Background: the sheet body of an outdoor robot has a front panel and two side walls, 1.9 mm thick, that meet at right angles. This part joins them inside each front corner. One robot, two corners.

Heights are from the front panel's lower edge.
- Front panel: M4 screws at 19, 82, 146 and 209, 14 mm in from the wall's outer face. Above 226 the panel slopes away.
- Side wall: M4 screws at 90 and 193, 12 mm behind the panel's outer face.
- Right corner only: a joystick post outside the wall, held by M6 screws from inside at 50 and 178, on the same line. It is 22 mm across and stands 4 mm off the wall. Hands push it with up to 100 N.
- A steering pivot, 22 mm across, stands 34 mm behind the panel's outer face, up to height 44.
- The panels come off for service, from outside.

Panels that are unscrewed from outside need threads behind them, and 1.9 mm sheet is too thin to tap. A 20 × 20 × 4 extruded angle in 6063-T6 gives every M4 screw more than five turns. It only has to be sawn, drilled and tapped in a jig.

The steering pivot sets the leg. Its front edge is 34 - 11 - 1.9 = 21.1 mm behind the panel's inner face, so a 20 mm leg passes with about 1 mm to spare.

The angle is 212 mm long, from height 8 to 220, below the panel's bend. At this length the front row and the two 6.6 mm post holes are already symmetrical. I repeat the two wall holes from the other end, so one piece turned over serves both corners. The price is two unused threads on each, and unused post holes on the left.

On the right the post stands over the two wall screws, and no key reaches them from outside. There the wall comes off with the angle and the post on it, once the corner's four front screws are out.

The part in build123d (millimetres):

```python
"""Front angle, as it stands in the left corner. z = 0 is its lower end, at the brief's height 8; the heights in the constants are from the ground, 350 more than the brief's."""

import math
from functools import cache
from build123d import *

SKIN = 1.9
BODY_HALF = 242
INSIDE = BODY_HALF - SKIN
ANGLE, ANGLE_WALL, CORNER_HOLE = 20, 4, 12
FRONT_ANGLE_Z, FRONT_ROWS, FRONT_SIDE_ROWS = (358, 570), (369, 432, 496, 559), (440, 543)
STICK_POST_SCREW_Z = (400, 528)
X, Y, Z = Vector(1, 0, 0), Vector(0, 1, 0), Vector(0, 0, 1)
UP = (Align.CENTER, Align.CENTER, Align.MIN)


def at(point, z=Z, x=None):
    """A place with its z axis, and if it matters its x axis."""
    return Location(Plane(origin=point, z_dir=z) if x is None else Plane(origin=point, x_dir=x, z_dir=z))


def outline(points, plane=Plane.XY):
    """A face through corners (u, v). A third size rounds the corner, or chamfers it if negative."""
    corners = []
    for before, here, after in zip([points[-1], *points], points, [*points[1:], points[0]]):
        p, size = Vector(here[:2]), here[2] if len(here) > 2 else 0
        a, b = (Vector(before[:2]) - p).normalized(), (Vector(after[:2]) - p).normalized()
        half = math.radians(a.get_angle(b)) / 2
        back = size / math.tan(half) if size > 0 else -size
        crest = p + (a + b).normalized() * (size / math.sin(half) - size) if size > 0 else None
        corners.append((p + a * back, crest, p + b * back))
    edges = []
    for (start, crest, end), following in zip(corners, [*corners[1:], corners[0]]):
        if (end - start).length > 1e-6:
            edges.append(Edge.make_line(start, end) if crest is None else Edge.make_three_point_arc(start, crest, end))
        if (following[0] - end).length > 1e-6:
            edges.append(Edge.make_line(end, following[0]))
    face = Face(Wire(edges))
    return plane * (face if face.normal_at().Z > 0 else -face)


def rods(points, along, d, length, mode=Mode.ADD):
    with Locations(*[at(p, along) for p in points]):
        Cylinder(d / 2, length, align=UP, mode=mode)


def holes(points, along, d, depth):
    rods(points, along, d, depth, Mode.SUBTRACT)


CORNER_Y = BODY_HALF - CORNER_HOLE - 2


def angle_bar(w, h, length):
    extrude(outline([(0, 0), (w, 0), (w, ANGLE_WALL), (ANGLE_WALL, ANGLE_WALL), (ANGLE_WALL, h), (0, h)]), length)


def corner_angle(span, end_rows, side_rows, post_rows=()):
    """Its holes are the same from either end, so that one piece serves both sides."""
    with BuildPart() as bar:
        angle_bar(ANGLE, ANGLE, span[1] - span[0])
        holes([(0, INSIDE - CORNER_Y, z - span[0]) for z in end_rows], X, 4, ANGLE_WALL)
        holes([(CORNER_HOLE - SKIN, 0, z) for z in {z - span[0] for z in side_rows} | {span[1] - z for z in side_rows}], Y, 4, ANGLE_WALL)
        for z in post_rows:
            holes([(CORNER_HOLE - SKIN, 0, z - span[0])], Y, 6.6, ANGLE_WALL)
    return bar.part


@cache
def make_front_angle():
    return corner_angle(FRONT_ANGLE_Z, FRONT_ROWS, FRONT_SIDE_ROWS, STICK_POST_SCREW_Z)


result = make_front_angle()
```
